- Covers the front and top of a kitchen machine's base against flour and splashes. 300 a year.
- Datum: centre of the base, x right, y back, z from the underside of the base's floor plate. Frame: 497 x 447, top at z 198.5; its top rails are only 443 deep, set back 2 mm at front and rear to clear the folds. Finished base: 500 wide, front at y -225.
- Front fixing: M5 threads in the frame at x 0 and ±233, z 19.
- A removable back panel has its outer face at y 225 and its top edge at z 190; water must not run in behind it.
- Two uprights, together 48 (x) by 40 (y), pass through the top at y -143. Their centre travels from x -52 to 173. Two clear sheets, each 1 mm thick, lie on the top and shut the slot round them, and a clear strip glued to the upper one shuts the 36 mm gap between them; the lower sheet has a tab at each end of its window that hangs into the slot and takes 2 mm between the uprights and the slot's end.
- A torso is bolted through the top, M5: x -181 and 9, y 64.5 and 205.5.
- Grommets for 30 mm holes: (-156, 108), (-156, 162), (138, 173).
- Control box, M4: x 100 and 208, y 86 and 184. Pressed standoffs, 4.2 mm holes: x 113 and 195, y 85 and 151. Earth, M5: (208, 165).

Splashes land on the top and run to the front, so front and top are one sheet with no seam between them. It is 1.5 mm 304, laser-cut and folded twice on the brake with a 2 mm inside radius.

The second fold is a 25 mm lip at the rear. It hangs outside the back panel and laps it by 15 mm, so water drips off behind, and the panel can still drop out from under it.

The slot is 281 x 50 mm. The uprights sweep 225 + 48 = 273 mm, which leaves 4 mm at each end and 5 mm at each side. The lower sheet's tab takes 2 mm of each end, so 2 mm stay free there. The skin alone doesn't keep flour and splashes out of the slot: the two clear sheets must lie over it, with their strip between the uprights.

Holes over the frame's threads are 6.2 mm for M5, because threads in a welded frame are never quite in place. The torso clamps the sheet onto the frame, so the top needs no screws of its own. Cut edges are broken by 0.3 mm for the hands that wipe it.

The model, in build123d:

```python
"""Base skin."""

import math
from build123d import *

SKIN, SKIN_BEND = 1.5, 2  # stainless sheet of all covers, and its inside radius
CLEAR = {3: 3.4, 4: 4.5, 5: 5.5, 6: 6.6, 8: 9, 10: 11}
WIDE = {4: 5.2, 5: 6.2}  # clearance holes that meet the threads of a welded frame
EDGE = 0.3  # break of the cut edges that a hand meets, on pieces too large to tumble
BATTEN = 40
BASE_W, BASE_D, BASE_H = 500, 450, 200
BASE_TOP = BATTEN + BASE_H
BED_T = 10
BED_TOP = BATTEN + BED_T
FRAME_TOP = BASE_TOP - SKIN
RAIL_HOLE = 18  # line of the holes in an angle, from its heel
PANEL_LINE = 9  # panel screws, from the heel of a rail
FRONT_SCREWS = (-233, 0, 233)
BACK_LIP = 25
SLOT_X0, SLOT_X1, SLOT_Y, SLOT_W = -80, 201, -143, 50
WIRE_HOLE = 30
TORSO_X, TORSO_Y = -86, 135
TORSO_D = 178
CORE_D = TORSO_D - 2 * SKIN
TORSO_BOLTS = [(x, y) for x in (-95, 95) for y in (-CORE_D / 2 + RAIL_HOLE - 1, CORE_D / 2 - RAIL_HOLE + 1)]
TORSO_WIRES = [(-70, -27), (-70, 27)]  # 24 V in front, 220 V behind
BOX_X = 160
BOX_Y = 142
BOX_POSTS = [(x, y) for x in (-60, 48) for y in (-56, 42)]
PCB_AT = (-6, -24)
PCB_HOLES = (82, 66)
BOX_WIRE = (-22, 31)
TOP_EARTH = (208, 165)
BOTH = (-1, 1)


def grid(across, along):
    return [(i * across / 2, j * along / 2) for i in BOTH for j in BOTH]


def about(centre, points):
    return [(centre[0] + x, centre[1] + y) for x, y in points]


def holes(points, d, plane=Plane.XY, depth=60):
    """Through holes, square to the plane and reaching that far to each side of it."""
    with Locations(*[plane.location * Pos(*p) for p in points]):
        Cylinder(d / 2, 2 * depth, mode=Mode.SUBTRACT)


def rounded_path(points, radii):
    """Lines through the points, with a tangent arc at each inner one."""
    edges, here = [], Vector(points[0])
    for before, at, after, radius in zip(points, points[1:], points[2:], radii):
        come, go = (Vector(at) - Vector(before)).normalized(), (Vector(after) - Vector(at)).normalized()
        back = radius * math.tan(math.acos(come.dot(go)) / 2)
        start, end = Vector(at) - come * back, Vector(at) + go * back
        edges += [Edge.make_line(here, start), Edge.make_tangent_arc(start, come, end)]
        here = end
    return edges + [Edge.make_line(here, points[-1])]


def folded(points, t, radii, plane):
    """The section of bent sheet: one face runs through the points, the metal lies to its left, and radii are inside ones."""
    points = [Vector(p) for p in points]
    lefts = [Vector(a.Y - b.Y, b.X - a.X).normalized() for a, b in zip(points, points[1:])]
    other = [points[0] + lefts[0] * t, *(p + (a + b) * (t / (1 + a.dot(b))) for p, a, b in zip(points[1:], lefts, lefts[1:])), points[-1] + lefts[-1] * t]
    turns_left = [a.cross(b).Z > 0 for a, b in zip(lefts, lefts[1:])]
    near = rounded_path(points, [r + t * left for r, left in zip(radii, turns_left)])
    far = rounded_path(other, [r + t * (not left) for r, left in zip(radii, turns_left)])
    return plane * Face(Wire([*near, Edge.make_line(points[-1], other[-1]), *far, Edge.make_line(other[0], points[0])]))


TORSO_HOLES = about((TORSO_X, TORSO_Y), TORSO_BOLTS)
GROMMETS = [*about((TORSO_X, TORSO_Y), TORSO_WIRES), (BOX_X + BOX_WIRE[0], BOX_Y + BOX_WIRE[1])]
STANDOFFS = about((BOX_X + PCB_AT[0], BOX_Y + PCB_AT[1]), grid(*PCB_HOLES))
PANEL_Z = (BED_TOP + PANEL_LINE, FRAME_TOP - RAIL_HOLE)


def base_skin_blank():
    """Front and top in one fold, with a lip that laps over the back panel."""
    with BuildPart() as part:
        back = BASE_D / 2 + SKIN
        extrude(folded([(back, BASE_H - BACK_LIP), (back, BASE_H), (-BASE_D / 2, BASE_H), (-BASE_D / 2, 0)], SKIN, [SKIN_BEND] * 2, Plane.YZ), BASE_W / 2, both=True)
        top = Plane.XY.offset(BASE_H)
        with BuildSketch(top):
            with Locations(((SLOT_X0 + SLOT_X1) / 2, SLOT_Y)):
                RectangleRounded(SLOT_X1 - SLOT_X0, SLOT_W, 2)
        extrude(amount=-SKIN, mode=Mode.SUBTRACT)
        holes([(x, PANEL_Z[0] - BATTEN) for x in FRONT_SCREWS], WIDE[5], Plane.XZ.offset(BASE_D / 2))
        holes(TORSO_HOLES, WIDE[5], top)
        holes(GROMMETS, WIRE_HOLE, top)
        holes([TOP_EARTH], CLEAR[5], top)
        holes(about((BOX_X, BOX_Y), BOX_POSTS), CLEAR[4], top)
        holes(STANDOFFS, 4.2, top)
    return part.part


blank = base_skin_blank()
t = SKIN

with BuildPart() as part:
    add(blank)
    broad, narrow = set(), set()
    for face in part.faces():
        (broad if face.area > 0.51 * t * sum(edge.length for edge in face.edges()) else narrow).update(face.edges())
    chamfer([edge for edge in part.edges() if edge in broad and edge in narrow and not edge.is_closed], EDGE)

result = part.part
```
